Two plug-in power modules sit side by side in a flat steel chassis that hangs from its front corners. This wall stands between them.

Datum: x = 0 is the wall's face toward module A, which lies on +x; y runs forward from the chassis rear, z up from its underside.
- Floor top at z 1, roof underside at z 43, both 1 mm steel. Nothing may stand beyond z 0 or 44.
- The roof is permanent only ahead of y 116; behind that it is a removable cover.
- The wall must tie floor and roof together against sagging.
- Room: y 70.5 to 342. Ahead of y 86, module B needs everything beyond x −2.6.
- Module A locks with two claws, 1.5 mm thick, at z 5.75 and 37.75, y 316 to 324, reaching x −1.9. They hold a 100 N forward pull. Their front faces lean 15°, tips foremost, so that a pull draws them in.
- Module B must never rub on those claws.
- 2,000 a year.

Tying floor to roof matters most, so the wall is staked rather than only screwed. Four 2.5 mm tabs on each edge, 63 mm apart from y 143, are peened flush into countersinks. All lie under the permanent roof. The finished heads are 4.6 mm long and would not pass the 3.3 mm holes, so the model shows the tabs as punched: straight, with corners chamfered 0.6 mm, and 1.5 mm proud of floor and roof, from z −1.5 to 45.5. That length is the metal for the heads, and peening brings it back within z 0 and 44. Further back, where the cover comes off, a bent foot at y 78 with a drawn M3 collar holds the wall to the floor.

It is 1 mm galvanised steel like its neighbours, punched on a turret and bent. Steel this soft peens without cracking.

Each claw gets a window 3 mm high whose front edge stands at y 324.7, so the claw drops in with 0.7 mm to spare. At 50 N a claw, the pressure on that edge would average 50 / (1.5 x 1) = 33 N/mm² if the claw lay flat on it. Its leaning face meets only the corner at the wall's far face, though, and flattens that a little: at about 270 N/mm², a strip 50 / (1.5 x 270) = 0.12 mm wide carries the load.

The claws come out 0.9 mm beyond the far face. A rib embossed 1.4 mm high along the middle, from y 95 to 333, holds module B 0.5 mm clear of them. The front edge has a shallow notch.

The model, in CadQuery:

```python
"""Bay partition, with its tabs as punched. They are peened flush with z 0 and 44 in the chassis."""

import cadquery as cq

SIDES = (1, -1)
SHEET, BEND_R, RELIEF = 1, 1, 1
CORNER = BEND_R + SHEET
COLLAR_H = 1  # all that 1 mm sheet gives: about four turns of M3, which strip at about twice the screw's preload
HEIGHT = 44
MID = HEIGHT / 2
ROOF = HEIGHT - SHEET
WALL_RIB_W = 4
BAY_Y = 86
PARTITION_RIB_Y, PARTITION_RIB_H = (95, 333), 1.4  # keeps module B clear of module A's claws
PARTITION_Y = (72, 341)
PARTITION_NOTCH_Z, PARTITION_NOTCH_L = (19, 40), 3.5  # in the bay partition's front edge
PARTITION_TAB_Y = [143 + 63 * k for k in range(4)]
PARTITION_TAB_L = 2.5  # 2.7 over the corners in a 3.3 hole, and 2.9 in 3.2 if powder gets on both
PARTITION_TAB_LEAD = 0.6  # chamfer on a tab's corners
STAKE_L = 1.5  # what a tab stands proud before it is peened flush
FOOT_L = 12
FOOT_SCREW_X = -7.5
FOOT_Y = 78
HANDLE_Z = (5.8, 35.7)
CLAW_Y = (230, 238)
CLAW_PLAY = 0.7
LATCH_T = 1.5
LATCH_PLAY = 0.3
CLAW_Z = [z - s * (LATCH_PLAY + LATCH_T / 2) for z, s in zip(HANDLE_Z, SIDES)]


def span(middle, size):
    return middle - size / 2, middle + size / 2


def patch(ys, zs):
    """A rectangular piece of the wall's sheet."""
    return (
        cq.Workplane("YZ", origin=(-SHEET, sum(ys) / 2, sum(zs) / 2))
        .rect(ys[1] - ys[0], zs[1] - zs[0])
        .extrude(SHEET)
    )


def wall_rib(x, ys, high):
    """A rib's tapered body, which rises toward -x from the face at x."""
    return (
        cq.Workplane("ZY", origin=(x, sum(ys) / 2, MID))
        .rect(WALL_RIB_W + 2 * high, ys[1] - ys[0])
        .extrude(high, taper=45)
    )


front = PARTITION_Y[1]

# The wall with its tabs
wall = patch(PARTITION_Y, (SHEET, ROOF))
for y in PARTITION_TAB_Y:
    tab = patch(span(y, PARTITION_TAB_L), (-STAKE_L, HEIGHT + STAKE_L))
    wall = wall.union(tab.edges("|X").chamfer(PARTITION_TAB_LEAD))

# Relief round the foot, the front notch and the claws' windows
wall = wall.cut(patch(span(FOOT_Y, FOOT_L + 2 * RELIEF), (0, SHEET + CORNER + RELIEF)))
(low, high), deep = PARTITION_NOTCH_Z, PARTITION_NOTCH_L
notch = (
    cq.Workplane("YZ", origin=(-SHEET, 0, 0))
    .polyline([(front, low), (front, high), (front - deep, high - deep), (front - deep, low + deep)])
    .close()
    .extrude(SHEET)
)
wall = wall.cut(notch)
for z in CLAW_Z:
    wall = wall.cut(patch((BAY_Y + CLAW_Y[0], BAY_Y + CLAW_Y[1] + CLAW_PLAY), span(SHEET + z, 2 * LATCH_T)))

# The foot, folded toward -x
foot = (
    cq.Workplane("XZ", origin=(0, FOOT_Y, 0))
    .moveTo(0, MID)
    .lineTo(0, SHEET + CORNER)
    .tangentArcPoint((-CORNER, -CORNER))
    .lineTo(-FOOT_L, SHEET)
    .lineTo(-FOOT_L, 2 * SHEET)
    .lineTo(-CORNER, 2 * SHEET)
    .tangentArcPoint((BEND_R, BEND_R))
    .lineTo(-SHEET, MID)
    .close()
    .extrude(FOOT_L / 2, both=True)
)
wall = wall.union(foot)

# Its drawn and tapped collar
screw = cq.Workplane("XY", origin=(FOOT_SCREW_X, FOOT_Y, SHEET))
wall = wall.union(screw.circle((3 + SHEET) / 2).extrude(SHEET + COLLAR_H))
wall = wall.cut(screw.circle(3 / 2).extrude(SHEET + COLLAR_H))

# The embossed rib
wall = wall.union(wall_rib(-SHEET, PARTITION_RIB_Y, PARTITION_RIB_H))
wall = wall.cut(wall_rib(0, PARTITION_RIB_Y, PARTITION_RIB_H))

result = wall
```
